Please design the guard that shuts the end of a solar laminator's body below the level where modules pass. Heights are from the floor, widths from the centreline, depths from the corner posts' outer face.

- The posts are 80 wide, centred at ±1,785, and tapped M6 at heights 125 and 941.
- Modules pass at height 1,000. The guard above starts at 1,016, and the slot between the two must be 20 high.
- Behind, a draw bar sweeps a radius of 132.2 about an axis 165 deep, at height 923.3. ISO 13857 asks for 120 between it and the mouth of such a slot.
- Three clear panes, 1,135 x 896 x 4, sit on its front, centred at height 508 and at 0 and ±1,155 across.
- Room in front of the posts is 10 between heights 70 and 989, and 79 above that.
- Sticky EVA crumbs may fall on it.
- Yearly need: 120.

Reach through the module slot decides this guard's shape. Its upper edge lies at 996, which leaves the slot of 20. Fingers can dip behind that edge, and there the draw bar comes within √(165² + 72.7²) - 132.2 = 48.1 of it. A flat sheet of 3 would keep a hand only 51.1 away. A lip folded out to 75 makes it about 123, against the 120 required.

The slot has nothing to spare: over 20 high, ISO 13857 asks for 850 in place of 120. Ear slots 7 high, centred on the M6 screws, would let this guard sit 0.5 low and open the slot to 20.5. They therefore lie 0.5 below the screws' centres: the guard hangs on its screws with its edge at 996, and can be lifted by up to 1 to take up errors of folding and drilling. Before the screws are tightened, it must be set with a gauge, so that the slot is nowhere over 20.

The guard is S235 sheet, 3 thick, laser-cut, folded and powder coated. At 120 a year, press tools would not pay.

- **Frame:** 3,525 wide, so it laps each post by 17.5. A fold of 30 stiffens the lower edge, at height 20.
- **Windows:** three of 1,095 x 856. Each pane laps its window by 20 all round, and bars of 60 remain between them.
- **Ears:** four, with slots 18 x 7, centred at heights 124.5 and 940.5. With the guard hanging on it, an M6 screw can stand 5.5 off to either side, which takes up errors in the posts' spacing.

Six slots of 5 part the long folds.

CAD program (CadQuery, mm):

```python
"""Lower bed guard. y is the height from the floor; its back lies on the posts at z = 0, and z points out of the body."""

import cadquery as cq

BODY_W = 3650
SIDES = (1, -1)
PASS_Z = 1000
SKIN_X = BODY_W / 2
FOOT_H = 70
CORNER_W = 80
GUARD_T = 3
GUARD_W = 3525
GUARD_FOLD = 30
GUARD_RIM = 60
WINDOWS = 3
PANE_LAP = 20
SLOT_LIP, SLOT_Z = 75, PASS_Z - 4  # ISO 13857: what moves stays 120 behind the mouth of a slot of 20
GUARD_FROM = 20
GUARD_EAR, GUARD_EAR_IN, GUARD_SCREW_D = 30, 55, 6
EAR_SLOT_DROP = 0.5  # half the screws' play: the guard hangs on them at its height, and can only be set higher
CORNER_X = SKIN_X - CORNER_W / 2
DRAIN_W = 5

low, high = GUARD_FROM, SLOT_Z
middle = (low + high) / 2
GUARD_SCREW_ZS = (max(low, FOOT_H) + GUARD_EAR_IN, high - GUARD_EAR_IN)
screws = [(side * CORNER_X, z) for side in SIDES for z in GUARD_SCREW_ZS]

# the usual inside radius of a bend is one thickness
guard = (
    cq.Workplane("YZ")
    .polyline([
        (low, 0), (high, 0), (high, SLOT_LIP), (high - GUARD_T, SLOT_LIP),
        (high - GUARD_T, GUARD_T), (low + GUARD_T, GUARD_T),
        (low + GUARD_T, GUARD_FOLD), (low, GUARD_FOLD),
    ])
    .close()
    .extrude(GUARD_W / 2, both=True)
    .edges(cq.selectors.BoxSelector((-1, low, GUARD_T - 1), (1, high, GUARD_T + 1)))
    .fillet(GUARD_T)
    .edges("|X and <Z")
    .fillet(2 * GUARD_T)
)

# ears
ears = (
    cq.Workplane("XY")
    .pushPoints(screws)
    .rect(2 * CORNER_X - GUARD_W, GUARD_EAR)
    .extrude(GUARD_T)
)
ear_slots = (
    cq.Workplane("XY", origin=(0, -EAR_SLOT_DROP, 0))
    .pushPoints(screws)
    .slot2D(3 * GUARD_SCREW_D, GUARD_SCREW_D + 1)
    .extrude(GUARD_T)
)
guard = guard.union(ears).cut(ear_slots)

pitch = (GUARD_W - GUARD_RIM) / WINDOWS
windows = (
    cq.Workplane("XY", origin=(0, middle, 0))
    .rarray(pitch, 1, WINDOWS, 1)
    .rect(pitch - GUARD_RIM, high - low - 2 * GUARD_RIM)
    .extrude(GUARD_T)
    .edges("|Z")
    .fillet(PANE_LAP)
)
guard = guard.cut(windows)

# slots that part the long folds
drains = (
    cq.Workplane("XY", origin=(0, middle, 0))
    .rarray(GUARD_W / 4, high - low, 3, 2)
    .box(DRAIN_W, 6 * GUARD_T, 6 * GUARD_T)
)

result = guard.cut(drains)
```
